- Holds an aircraft's detachable tail boom in its nylon pod.
- Datum: the boom's front end, when home; z aft along the boom.
- Boom: ground to 27.9 mm over its front 158 mm. At z 142 a 3 mm key pin stands out of its top, and an M4 screw enters it from below.
- Pod: bore of 32.2 mm from z 0 to 70, bonded. At z 0 the pod has a lug in the top of that bore, 3.8 mm wide and 4.8 mm long, to set this part's angle.
- An electrical plug at z 0 mates over the last 5 mm. The boom must be turned true before that.
- Load: 20 N across the boom at z 768; grit and rain.
- Put together and taken apart by hand at every outing.
- 60 a year.

A nylon bore would wear with every outing, so the boom slides in metal: drawn 6061 tube, bored to 28 mm for 0.1 mm of play. The outside stays at 32 mm, which leaves a 2 mm wall. At the pod's rear edge the load bends it with 20 N × 0.70 m = 14 N m; over 1,330 mm³ that is about 10 MPa.

The socket is 156 mm long. More length means less tilt from the same play: 0.1 / 156 is under 0.04°.

A slot in the top of the mouth takes the key pin. It flares from 3.1 to 7 mm, so the pin finds it with the boom a few degrees out. The pin enters about 14 mm before home, well before the plug's last 5 mm. A 4.2 mm hole below passes the M4 screw, and a 4 mm notch at the front fits the pod's lug. The mouth is chamfered, for hands and for the boom.

The model, in OpenSCAD:

```openscad
// Boom socket. Bored to size; its flared slot turns the boom by the key pin before the plug mates.
// Here z runs aft and x up; the names AFT, ABOVE and BELOW stand only for +x, +z and -z.

$fn = 96;
eps = 0.01;

PIN_PLAY = 0.05;
EDGE_BREAK = 0.3;  // the chamfer on turned edges that a hand meets
BOOM = [28, 0.8];
BOOM_X = [672, 1234];
SOCKET = [32, 2.5];
SOCKET_END = 828;
CROSS_BOLT_X = 814;
BOOM_HOLE = 4.2;
// width and depth of the tubes' notches; the pin that finds the socket's slot; the slot's mouth
NOTCH = [4, 5];
KEY_PIN = [3, 10];
KEY_FLARE = [7, 4];

LEAD = 0.4;

CROSS_BOLT = CROSS_BOLT_X - BOOM_X[0];
SOCKET_LONG = SOCKET_END - BOOM_X[0];
KEY_SLOT = [KEY_PIN[0] + 2 * PIN_PLAY, SOCKET_LONG - CROSS_BOLT + KEY_PIN[0]];  // width, depth

// An outline in y and z, drawn out along +x.
module prism(length) {
    rotate([90, 0, 90])
        linear_extrude(length)
            children();
}

// A round-ended notch at a tube's end; z points into the tube and x through the wall.
module key_way(size, length) {
    wide = size[0];
    straight = size[1] - wide / 2;
    prism(length) {
        translate([-wide / 2, -eps])
            square([wide, straight + eps]);
        translate([0, straight])
            circle(d = wide);
    }
}

module sleeve_tube() {
    difference() {
        rotate_extrude()
            polygon([
                [SOCKET[0] / 2, 0],
                [SOCKET[0] / 2, SOCKET_LONG - EDGE_BREAK],
                [SOCKET[0] / 2 - EDGE_BREAK, SOCKET_LONG],
                [BOOM[0] / 2 + LEAD, SOCKET_LONG],
                [BOOM[0] / 2, SOCKET_LONG - LEAD],
                [BOOM[0] / 2, 0]
            ]);

        key_way(NOTCH, SOCKET[0]);

        translate([0, 0, SOCKET_LONG])
            mirror([0, 0, 1])
                key_way(KEY_SLOT, SOCKET[0]);

        prism(SOCKET[0])
            polygon([
                [KEY_FLARE[0] / 2, SOCKET_LONG + eps],
                [KEY_FLARE[0] / 2, SOCKET_LONG],
                [KEY_SLOT[0] / 2, SOCKET_LONG - KEY_FLARE[1]],
                [-KEY_SLOT[0] / 2, SOCKET_LONG - KEY_FLARE[1]],
                [-KEY_FLARE[0] / 2, SOCKET_LONG],
                [-KEY_FLARE[0] / 2, SOCKET_LONG + eps]
            ]);

        translate([0, 0, CROSS_BOLT])
            rotate([0, -90, 0])
                cylinder(d = BOOM_HOLE, h = SOCKET[0]);
    }
}

sleeve_tube();
```
